Design the rear part of the hood over a wet grinding chamber. It keeps spray and grit in while two wheel guards move up and down through it.

Measured from the table's axis, x to the side and y to the rear:

- It rests on the chamber's outward lips: at the sides from x = ±424 to ±445, at the back from y = 428 to 449. M4 threads in them lie at (±436, 391.3) and (0, 440).
- The wheel guards are round, 270 across, centred at (±190.5, 233). They travel 120 vertically and must not touch.
- The hood's front part ends at y = 232.5. Its hatches come off at each wheel change while this part stays in place.
- An exhaust pipe, 76.2 outside and 72.2 inside, rises at (378, 290).
- Folding way covers stand on it from y = 374 back, between x = ±51 and ±330.
- The columns' rail shoulders begin at y = 450.
- Pure water and abrasive grit below; 30 needed yearly.

The hood must part on the line through both wheel axes, so that the hatches can come off without lifting a spindle. This piece therefore starts at y = 233.5, 1 behind the front part, and has two half-round cut-outs instead of closed holes.

Their diameter is 276, which leaves 3 round each guard. The edge still ends at y = 371, just ahead of the way covers, so flat sheet lies under the front of their frames.

It is a flat sheet of 304, 890 wide and 1.9 thick. Stainless withstands the spray and lets the exhaust pipe be welded on. The exhaust hole is 72.2, equal to the pipe's bore, so the pipe stands on the sheet and no ledge collects grit inside it.

The rear edge lies at y = 448, on the chamber's lip and 2 clear of the columns. Three holes of 4.5 take the M4 screws. With no folds, laser cutting gives the whole shape.

The part in OpenSCAD (millimetres):

```openscad
// Hood rear.

$fn = 96;

SHEET = 1.9;
CHUCK_R = 220;
CHUCK_ANGLES = [270, 30, 150];  // loading, coarse and fine position
WHEEL_D = 250;
WHEEL_RIM = 4;
CLEAR = 4.5;  // clearance hole for M4

GUARD_D = 270;
GRIND_SPOT = CHUCK_R * [cos(CHUCK_ANGLES[1]), sin(CHUCK_ANGLES[1])];
HEADS = [for (side = [1, -1])
    [side * GRIND_SPOT.x, GRIND_SPOT.y + (WHEEL_D - WHEEL_RIM) / 2]];  // each rim crosses its chuck's axis
PAN = 425;
PAN_BACK = 428;
LIP = 20;
PAN_CORNER = -PAN * tan(30);
EXHAUST = [378, 290];
EXHAUST_D = 76.2;
PIPE_WALL = 2;
HOOD_SPLIT = HEADS[1].y;
HOOD_SCREWS = concat(
    [for (x = [-PAN - 11, PAN + 11], k = [0:3])
        [x, (PAN_CORNER + PAN_BACK) / 2 + (k - 1.5) * 200]],
    [[0, PAN_BACK + 12]]
);

eps = 0.01;

module bore(d, points) {
    for (p = points)
        translate([p.x, p.y, -eps])
            cylinder(d = d, h = SHEET + 2 * eps);
}

difference() {
    translate([-PAN - LIP, HOOD_SPLIT + 0.5, 0])
        cube([2 * (PAN + LIP), PAN_BACK + LIP - HOOD_SPLIT - 0.5, SHEET]);
    bore(GUARD_D + 6, HEADS, $fn = 256);
    bore(EXHAUST_D - 2 * PIPE_WALL, [EXHAUST]);
    bore(CLEAR, HOOD_SCREWS);
}
```
